At each rear corner of a tool box's top opening, the rubber lid seal needs a shield on its outside against knocks while the lid is open. Measured from the point where the seal's two outer faces would meet, the seal's corner is rounded to 20 mm and the painted steel ledge it stands on runs out 22 mm both ways; the top of the seal is 25.5 mm above the ledge while the lid is open; the underside of the shut lid's top is 22.5 mm above the ledge, and its inturned edges, 2 mm above the ledge, come as close as 10 mm at the rear and 15 mm at the side. It stands in rain, carries no load but the odd knock, and the left and right corners together need 3,000 a year.

Bare cut edges in the rain point to stainless, so I use 0.76 mm 304, laser cut, bent at corner and foot, and tumbled.

Two walls, 26 mm long, stand at right angles 1.5 mm outside the seal. They are 20 mm high, which leaves 2.5 mm under the lid. With the lid open, the top 5.5 mm of the seal stands bare above them. One wall has a 12 mm foot turned outward, which is bonded to the ledge with thin tape and needs no hole through the paint. At under 1 mm with its tape, the foot passes beneath the lid's inturned edge at the rear; at the side it ends short of it.

The other wall has no foot and starts 3 mm above the ledge, so the two bends don't meet at the corner. Turned through 90 degrees, the same piece fits the opposite corner, with its foot to the rear instead of to the side. All five free corners are rounded to 2 mm. That includes the lower one at the end of the footless wall: left square, it would be a sharp point 3 mm above the ledge, where a cloth wiping the ledge would catch.

The part in CadQuery (millimetres):

```python
"""Seal guard. Wraps a rear corner of the seal.

Drawn for the right rear corner: x runs to the side, y to the rear, z up from the foot's underside.
The origin is where the walls' inner faces would meet, 1.5 mm out both ways from where the seal's outer faces would.
"""

import cadquery as cq

TRIM_T = 0.76
GUARD_L = 26
GUARD_H = 20
GUARD_FOOT = 12

t = TRIM_T

# The upright strip, bent round the corner
wrap = (
    cq.Workplane("XY", origin=(0, 0, 4 * t))
    .moveTo(-GUARD_L, 0)
    .lineTo(-t, 0)
    .tangentArcPoint((0, -t), relative=False)
    .lineTo(0, -GUARD_L)
    .lineTo(t, -GUARD_L)
    .lineTo(t, -t)
    .tangentArcPoint((-t, t), relative=False)
    .lineTo(-GUARD_L, t)
    .close()
    .extrude(GUARD_H - 4 * t)
)

# The side strip, bent out into the foot
foot = (
    cq.Workplane("XZ", origin=(0, -4 * t, 0))
    .moveTo(0, GUARD_H)
    .lineTo(0, 2 * t)
    .tangentArcPoint((2 * t, 0), relative=False)
    .lineTo(GUARD_FOOT, 0)
    .lineTo(GUARD_FOOT, t)
    .lineTo(2 * t, t)
    .tangentArcPoint((t, 2 * t), relative=False)
    .lineTo(t, GUARD_H)
    .close()
    .extrude(GUARD_L - 4 * t)
)


def is_tip(edge):
    """The edges across the sheet at the far end of a flange, for rounding its corners."""
    center = edge.Center()
    at_end = center.x > GUARD_FOOT - 0.01 or center.x < 0.01 - GUARD_L or center.z > GUARD_H - 0.01
    return edge.geomType() == "LINE" and abs(edge.Length() - t) < 1e-4 and at_end


guard = wrap.union(foot).edges().filter(is_tip).fillet(2)

result = guard
```
